Covers the controller on a robot's back. Datum: midway between the hips; x to the right as seen from behind, y back, z up, in mm.

- Support: four M2.5 threaded spacers ending at y 51.1, at x ±40, z 41 and 79.
- To be reached from behind: rocker switch (26, 29.5), run button (0, 49), charge socket (−34, 31.5) with its lamp at (−26, 38).
- From above: a USB plug at x 6; a radio antenna at x 20 needs open air.
- The battery plug, 15.5 wide at x 6, is pulled down from z 18 with the cover on.
- Arm looms, 5.5 thick, leave backward at x ±46, z 58 to 76.
- The deck ends at y 22, top at z 90; side walls have outer faces at x ±53.
- The rocker's tip is at y 46; a fall on the back must not press it.
- Servo plugs on the board, at x ±31, end at y 42.6; their leads bend over them up to about y 50.
- The board gets warm.

300 a year.

The spacers already carry the load, so the cover is a light shell of 1.2 mm aluminium 5052-H32, screwed on from behind through four 3.2 mm holes. No wire is fixed to it.

The back panel lies at y = 52.3, 6.2 mm beyond the rocker's tip, and takes a fall in its place. A finger reaches the switch through a 19 × 24 mm window and the button through a 16 mm hole. A 25 × 16 mm slot shows socket and lamp together.

A lid bends forward at z = 90, level with the deck, and is notched for the USB plug and antenna. The sides reach only from z = 77 up. Below them the panel is cut in to x = ±42, so that the looms can leave backward.

A notch at the bottom, 28 mm wide and up to z = 24, lays the battery plug open. Four slots let warm air out. The sides are bent before the lid, with small gaps at the corners.

CAD program (build123d, mm):

```python
"""Back cover. It carries no wires and is screwed on from behind. Under its short sides it is open to the side and the rear, for the looms.

The solid's x runs to the left as seen from behind, opposite to the brief's; the back panel's sketch and the places on the board have x to the right.
"""

from math import atan2, cos, degrees, hypot, radians, sin, tan
from build123d import *

SHEET = 1.5
COVER = 1.2
COVER_BEND = 2 * COVER
COAT = 0.06  # powder on each face; the pieces are drawn bare
EDGE_PLAY, FORK_PLAY = 0.4, 0.2  # from an edge to its neighbour; on each side of a fork round a servo, which keeps 0.14 once coated
COVER_PLAY = FORK_PLAY + 3 * COAT
M3_CLEAR = 3.2
SERVO_WIDTH = 20
SERVO_TOP, SERVO_REAR = 18.5, -20.5
SERVO_MIDDLE = (SERVO_TOP + SERVO_REAR) / 2
HORN_FACE = 25.5
YOKE_REACH = 25.5
HOLDER_REACH = 35.5
THIGH_LENGTH = HOLDER_REACH + YOKE_REACH
ANKLE_X, ANKLE_Y = 22, -59
SHIN_LENGTH = hypot(ANKLE_X, ANKLE_Y)
ANKLE_HEIGHT = 3 * SHEET + SERVO_WIDTH / 2  # sole, mount and seat lie under the servo
HIP_X = 33.5
SHOULDER_Y = -3
SHOULDER_Z = 72
FRONT_Y, REAR_Y = -SERVO_TOP, -SERVO_REAR  # inner faces of the two frames
SIDE_X = 53
DECK_Z = 90
SIDE_INSIDE = SIDE_X - SHEET
SHOULDER_X = SIDE_INSIDE - SERVO_TOP  # origin of the shoulder pitch servo
BUSH_LIP = 1.5
HIP_WINDOW_AT = (28, 16.5)
BATTERY_Z = 44
BOARD = (88, 46, 1.6)
BOARD_Z = 60
STANDOFF = 4
SPACER = 25
BOARD_TOP = REAR_Y + STANDOFF + BOARD[2]
BOARD_HOLES = [(x, y) for x in (-40, 40) for y in (-19, 19)]
XT60 = (15.5, 16.3, 8.2)
XT60_PITCH = 7.2
XT60_AT = (6, -26)
XT60_PLUG_LENGTH = 8.2
PH_PITCH = 2
PH_AT = (-24.5, -33.2)
PH_MATED = 8
SWITCH_AT = (26, -30.5)
JACK_AT = (-34, -28.5)
BUTTON_AT = (0, -11)
RADIO_AT = (19.7, 17)
USB_X = 6
BACK_Y = BOARD_TOP + SPACER + COVER  # 8.5 free over the servo plugs; the rocker's tip lies 6.2 under this face
BACK_SIDE_START, BACK_SIDE_BOTTOM = 13.5, 77
BACK_BOTTOM, BACK_BOTTOM_HALF, BACK_HIP = 13, 40, (50, 41)
BACK_BAY = (42, 54)  # under its sides the cover is cut in so far, from this height up: the arms' looms give way backward there
PLUG_NOTCH = (28, 24)  # width and top: it lays the battery's plug open from behind
BACK_VENT, BACK_VENT_PITCH, BACK_VENT_COUNT, BACK_VENT_Z = (36, 2.5), 6, 4, 71
SWITCH_WINDOW, BUTTON_WINDOW = (19, 24), 16  # a finger reaches the rocker and the run button
JACK_WINDOW, JACK_WINDOW_X = (25, 16), -28.5  # for the adaptor's plug, and to see the charge lamp beside it
TOP_NOTCH = (29, 11)  # for a micro-B plug, and over the radio's antenna
RIGHT, LEFT = -1, 1
POSE = {
    RIGHT: {"hip roll": 10, "hip pitch": -9, "knee": 5, "shoulder pitch": 4, "shoulder roll": 13.5, "elbow": -94.5, "wrist": -1},
    LEFT: {"hip roll": 5.5, "hip pitch": -5, "knee": 3, "shoulder pitch": 0, "shoulder roll": 11, "elbow": -91.5, "wrist": 0},
}
X, Y, Z = Vector(1, 0, 0), Vector(0, 1, 0), Vector(0, 0, 1)


class Outline(BaseSketchObject):
    """A polygon; a corner given as (x, y, r) is rounded."""

    def __init__(self, *corners, mode=Mode.ADD):
        shape = Face(Wire.make_polygon([corner[:2] for corner in corners]))
        for x, y, radius in (corner for corner in corners if len(corner) == 3):
            shape = shape.fillet_2d(radius, [shape.vertices().sort_by_distance((x, y, 0))[0]])
        super().__init__(shape, mode=mode)


def symmetric(half):
    """The corners of a whole outline from those of its right half."""
    return half + [(-x, *rest) for x, *rest in reversed(half) if x]


def setback(angle, thickness):
    """From the sharp outside corner to where a bend begins."""
    return 2 * thickness * tan(radians(angle) / 2)


def bend(start, end, leg, other_leg, thickness=SHEET):
    """The bend whose sharp outside corner would run from start to end, between legs that leave it in the two directions."""
    start, end = Vector(start), Vector(end)
    angle = 180 - leg.get_angle(other_leg)
    inward = (other_leg - leg * leg.dot(other_leg)).normalized()
    a, b = (corner + leg * setback(angle, thickness) for corner in (start, end))
    section = Face(Wire.make_polygon([a, b, b + inward * thickness, a + inward * thickness]))
    revolve(section, Axis(a + inward * 2 * thickness, inward.cross(leg)), angle)


def holes(points, diameter):
    with Locations(*points):
        Circle(diameter / 2, mode=Mode.SUBTRACT)


SIDE_NAMES = {RIGHT: "right", LEFT: "left"}


def down(link, length):
    return link * Pos(0, 0, -length)


def leg_links(torso, side, lean=0):
    """Hip, thigh, shin, ankle and foot, each with its origin on the axis above it; the sole is level."""
    pose = POSE[side]
    angles = {"ankle pitch": -pose["hip pitch"] - pose["knee"], "ankle roll": side * lean - pose["hip roll"]}
    hip = torso * Pos(side * HIP_X, 0, 0) * Rot(Y=-side * pose["hip roll"])
    thigh = down(hip, 2 * YOKE_REACH) * Rot(X=pose["hip pitch"])
    shin = down(thigh, THIGH_LENGTH) * Rot(X=pose["knee"])
    ankle = down(shin, SHIN_LENGTH) * Rot(X=angles["ankle pitch"])
    foot = down(ankle, 2 * YOKE_REACH) * Rot(Y=-side * angles["ankle roll"])
    return {"hip": hip, "thigh": thigh, "shin": shin, "ankle": ankle, "foot": foot}, angles


def arm_links(torso, side):
    pose = POSE[side]
    shoulder = torso * Pos(side * (SHOULDER_X + HORN_FACE + YOKE_REACH), SHOULDER_Y, SHOULDER_Z) * Rot(X=pose["shoulder pitch"])
    upper_arm = shoulder * Rot(Y=-side * pose["shoulder roll"])
    forearm = down(upper_arm, 2 * HOLDER_REACH) * Rot(X=pose["elbow"])
    hand = down(forearm, 2 * YOKE_REACH) * Rot(Y=-side * pose["wrist"])
    return {"shoulder": shoulder, "upper arm": upper_arm, "forearm": forearm, "hand": hand}


def point(frame, at=(0, 0, 0)):
    return (frame * Pos(*at)).position


def heading(frame, way):
    return point(frame, way) - frame.position


def rounded(vector):
    return [round(value, 4) for value in vector]


def seat(link, shaft, along, at=(0, 0, 0)):
    """The frame of a servo or bracket on a link."""
    return link * Plane(at, x_dir=along, z_dir=shaft).location


stride = leg_links(Location(), LEFT)[0]["foot"].position - leg_links(Location(), RIGHT)[0]["foot"].position
LEAN = degrees(atan2(stride.Z, stride.X))
HIP_HEIGHT = ANKLE_HEIGHT - leg_links(Rot(Y=LEAN), LEFT)[0]["foot"].position.Z
TORSO = Pos(0, 0, HIP_HEIGHT) * Rot(Y=LEAN)
links = {"torso": TORSO, "head": TORSO}
for side, side_name in SIDE_NAMES.items():
    leg, ankle_angles = leg_links(TORSO, side, LEAN)
    POSE[side].update(ankle_angles)
    links.update({f"{side_name} {name}": frame for name, frame in (leg | arm_links(TORSO, side)).items()})


def across(y, way):
    """A face of the torso that looks forward (-1) or backward (1), with x to the right as seen from outside, and y up."""
    return seat(TORSO, way * Y, -way * X, (0, y, 0))


REAR = across(REAR_Y + SHEET, 1)
CONTROLLER = REAR * Pos(0, BOARD_Z, STANDOFF - SHEET)
COMPONENTS = CONTROLLER * Pos(0, 0, BOARD[2])
PH_SOCKET = COMPONENTS * Pos(*PH_AT)
POWER_WIRE = 4
SENSOR_WIRE = 1
POWER_BEND = 13
RED = "#8e1b14 rubber"
BLACK = "black rubber"
cables = []


def cable(d, finish, *stations):
    """Stations are (body, point) or (body, point, direction); a direction left out follows the arc through the neighbours."""
    through = []
    for k, (body, at, *way) in enumerate(stations):
        if not way:
            before = at - stations[k - 1][1] if k else stations[1][1] - at
            after = stations[k + 1][1] - at if k + 1 < len(stations) else before
            way = [before.normalized() * after.length + after.normalized() * before.length]
        through.append([body, rounded(at), rounded(way[0].normalized())])
    cables.append({"d": d, "finish": finish, "through": through})


def on(link, side, at, way=None):
    """A station on a link of that side, with x outward."""
    body, (x, y, z) = link if link in links else f"{SIDE_NAMES[side]} {link}", at
    station = body, point(links[body], (side * x, y, z))
    if way is None:
        return station
    x, y, z = way
    return station + (heading(links[body], (side * x, y, z)),)


def arc(side, start, way, toward, radius, angle):
    """Stations on the torso along a bend that leaves its start in one direction and curves toward the other."""
    turns = [(cos(radians(a)), sin(radians(a))) for a in range(0, angle + 1, 30)]
    return [on("torso", side, start + (toward * (1 - c) + way * s) * radius, way * c + toward * s) for c, s in turns]


def tunnel(d, x):
    """A wire's way through both battery grommets; between them it is tied down on the left hip servo."""
    front, rear = [on("torso", LEFT, (x, y, TUNNEL_Z), Y) for y in (TUNNEL_MOUTH, REAR_Y + SHEET + BUSH_LIP)]
    return [front, on("torso", LEFT, (x, -SERVO_MIDDLE, (SERVO_WIDTH + d) / 2), Y), rear]


TUNNEL_Z, TUNNEL_MOUTH, WIRE_SLANT, WIRE_LOOP_Y = HIP_WINDOW_AT[1], FRONT_Y - SHEET - BUSH_LIP, 17, 44
slant = Z.rotate(Axis.Y, WIRE_SLANT)
for finish, pole, x in ((RED, 1, 19.5), (BLACK, -1, 23.5)):
    mouth, hang = Vector(x, TUNNEL_MOUTH, TUNNEL_Z), Vector(x, WIRE_LOOP_Y, TUNNEL_Z - POWER_BEND)
    start = mouth + slant * ((BATTERY_Z - TUNNEL_Z) / slant.Z) - 10 * Y
    plug_end = Vector(pole * XT60_PITCH / 2 - XT60_AT[0], BOARD_TOP + XT60[2] / 2, BOARD_Z + XT60_AT[1] - XT60[1] - XT60_PLUG_LENGTH)
    span = Vector(plug_end.X, plug_end.Y, hang.Z) - hang
    cable(POWER_WIRE, finish, on("torso", LEFT, start, -slant), *arc(LEFT, mouth + (slant - Y) * POWER_BEND, -slant, Y, POWER_BEND, 60), *tunnel(POWER_WIRE, x),
          *arc(LEFT, hang + (Z - Y) * POWER_BEND, Y, -Z, POWER_BEND, 60), *arc(LEFT, hang, -Z, span.normalized(), span.length / 2, 180), on("torso", LEFT, plug_end, Z))
for pole, x in ((1, 15.5), (-1, 16.7)):
    plug_end = point(PH_SOCKET, (pole * PH_PITCH / 2, 0, PH_MATED))
    cable(SENSOR_WIRE, BLACK, on("torso", LEFT, (x + 9, -26, BATTERY_Z), -Z), *[on("torso", LEFT, at) for at in ((x + 7, -26, 33), (x + 1, -27, 21))], *tunnel(SENSOR_WIRE, x),
          on("torso", LEFT, (x - 1, 35, 22), (0, 1, 0.5)), on("torso", LEFT, (x + 3.5, 41, 26), X), ("torso", plug_end, heading(TORSO, -Y)))

outside, side_top = SIDE_X + COVER_PLAY + COVER, DECK_Z - COVER - 2 * EDGE_PLAY
half, flat, top, lid = outside - COVER_BEND, BACK_Y - COVER_BEND, DECK_Z - COVER_BEND, REAR_Y + SHEET + EDGE_PLAY
(bay, bay_foot), (notch, notch_top), foot = BACK_BAY, PLUG_NOTCH, BACK_SIDE_BOTTOM
with BuildPart() as cover:
    with BuildSketch(Plane((0, BACK_Y, 0), x_dir=-X, z_dir=Y)):
        Outline(*symmetric([(notch / 2, notch_top, 4), (notch / 2, BACK_BOTTOM, 2), (BACK_BOTTOM_HALF, BACK_BOTTOM, 3), (*BACK_HIP, 6), (bay, bay_foot, 6), (bay, foot - 4, 3),
                            (bay + 4, foot, 3), (half, foot), (half, top - COVER), (half - COVER, top - COVER), (half - COVER, top)]))
        with Locations((0, BACK_VENT_Z)), GridLocations(0, BACK_VENT_PITCH, 1, BACK_VENT_COUNT):
            SlotOverall(*BACK_VENT, mode=Mode.SUBTRACT)
        with Locations((0, BOARD_Z)):
            holes(BOARD_HOLES, M3_CLEAR)
            with Locations(SWITCH_AT):
                RectangleRounded(*SWITCH_WINDOW, 2, mode=Mode.SUBTRACT)
            holes([BUTTON_AT], BUTTON_WINDOW)
            with Locations((JACK_WINDOW_X, JACK_AT[1])):
                SlotOverall(*JACK_WINDOW, mode=Mode.SUBTRACT)
    extrude(amount=-COVER)
    bend((COVER - half, BACK_Y, DECK_Z), (half - COVER, BACK_Y, DECK_Z), -Z, -Y, COVER)
    with BuildSketch(Plane.XY.offset(DECK_Z)):
        Outline(*symmetric([(half - COVER, flat), (half - COVER, flat - 2), (outside, flat - 5), (outside, lid, 1)]))
        with Locations((-(USB_X + RADIO_AT[0]) / 2, lid)):
            RectangleRounded(TOP_NOTCH[0], 2 * TOP_NOTCH[1], 2, mode=Mode.SUBTRACT)
    extrude(amount=-COVER)
    for side in (-1, 1):
        bend((side * outside, BACK_Y, foot), (side * outside, BACK_Y, top - COVER), -side * X, -Y, COVER)
        with BuildSketch(Plane.YZ.offset(side * outside)):
            Outline((flat, foot), (flat, top - COVER), (flat - 2, top - COVER), (flat - 5, side_top), (BACK_SIDE_START, side_top, 2), (BACK_SIDE_START, foot, 2))
        extrude(amount=-side * COVER)

result = cover.part
```
